Behind the seat of a folding wheelchair, one bar carries the backrest and armrests on the two arms of the main hinge. Please design that bar.

From its middle, along its axis: the hinge arms hold it between 39 and 61 mm on each side, and are welded to it. The backrest's side links butt against its ends at 153 mm. Their spigots, 30 mm long, will be cast to suit the bar, and an M6 screw from below secures each at 138 mm.

A latch spring, 10 mm in diameter and 36 mm long as fitted, stands square on the bar at its middle. Its head is only 26 mm above the bar's axis, so the bar has to make room for the rest.

The worst load is 760 N down on one armrest, 246 mm from the middle and 236 mm ahead of the bar. The spring's line then lies 15° off level.

The armrest load twists the bar as well as bending it, so I want a closed section. Square tube also keys the arms and the links against turning, which a round one wouldn't.

At the outer face of a hinge arm, 760 N × 185 mm is 141 N·m of bending, and 760 N × 236 mm is 179 N·m of twist. In 25 × 25 × 2.5 tube, tilted 15° to the load, that makes 112 MPa and 71 MPa in shear, together about 166 MPa. 6061-T6 yields at about 275. It is hardened after the arms are welded on.

The bar is sawn to 306 mm. A 14 mm hole in the top wall lets the spring in; it stands on the inner floor, 10 mm below the axis, which gives the 36 mm it needs. Two 6.6 mm holes in the bottom wall take the link screws.

The model, in build123d:

```python
"""Cross bar."""

from build123d import *

SIDES = (-1, 1)  # left, right
CUT = Mode.SUBTRACT
BAR_W = 25
BAR_WALL = 2.5
BAR_HALF = 153
BAR_SCREW_Y = 138


def rounded(*corners):
    """A face through corners (x, y) or (x, y, radius)."""
    with BuildSketch() as face:
        Polygon(*[c[:2] for c in corners], align=None)
        for corner in corners:
            if len(corner) > 2:
                fillet(face.vertices().sort_by_distance((*corner[:2], 0))[0], corner[2])
    return face.sketch


def panel(x0, x1, y0, y1, radius=0):
    return rounded(*[(*c, radius) if radius else c for c in ((x0, y0), (x1, y0), (x1, y1), (x0, y1))])


def along_y(sketch, y0, y1, mode=Mode.ADD):
    """Extrudes a sketch drawn in (x, z)."""
    extrude(Plane.XZ.offset(-y0) * sketch, amount=y1 - y0, dir=(0, 1, 0), mode=mode)


def hole(point, way, d, depth, **work):
    """A hole of finished size d; work: tap (the thread's depth), sink (a countersink's diameter), ream or flat."""
    return {"at": Vector(point), "along": Vector(way).normalized(), "d": d, "depth": depth, **work}


PITCH = {3: 0.5, 4: 0.7, 5: 0.8, 6: 1, 8: 1.25, 10: 1.5}


def drill(holes):
    for h in holes:
        mouth = Plane(h["at"] - h["along"] * 0.01, z_dir=h["along"])
        core = (h["d"] - PITCH[h["d"]] if "tap" in h else h["d"]) / 2
        point = 0 if h.get("flat") else 0.6 * core
        thread = [(h["d"] / 2, 0), (h["d"] / 2, h["tap"]), (core, h["tap"])] if "tap" in h else [(core, 0)]
        sink = [(h["sink"] / 2, 0), (core, h["sink"] / 2 - core)] if "sink" in h else thread
        section = rounded((0, 0), *sink, (core, h["depth"]), (0, h["depth"] + point))
        revolve(Location(mouth) * (Plane.XZ * section), Axis(mouth.origin, mouth.z_dir), mode=CUT)


SPRING_X = 0
BAR_HOLES = [hole((SPRING_X, 0, BAR_W / 2), (0, 0, -1), 14, 5), *[hole((0, s * BAR_SCREW_Y, -BAR_W / 2), (0, 0, 1), 6.6, 5) for s in SIDES]]

half = BAR_W / 2
with BuildPart() as bar:
    along_y(panel(-half, half, -half, half), -BAR_HALF, BAR_HALF)
    along_y(panel(BAR_WALL - half, half - BAR_WALL, BAR_WALL - half, half - BAR_WALL), -BAR_HALF, BAR_HALF, CUT)
    drill(BAR_HOLES)

result = bar.part
```
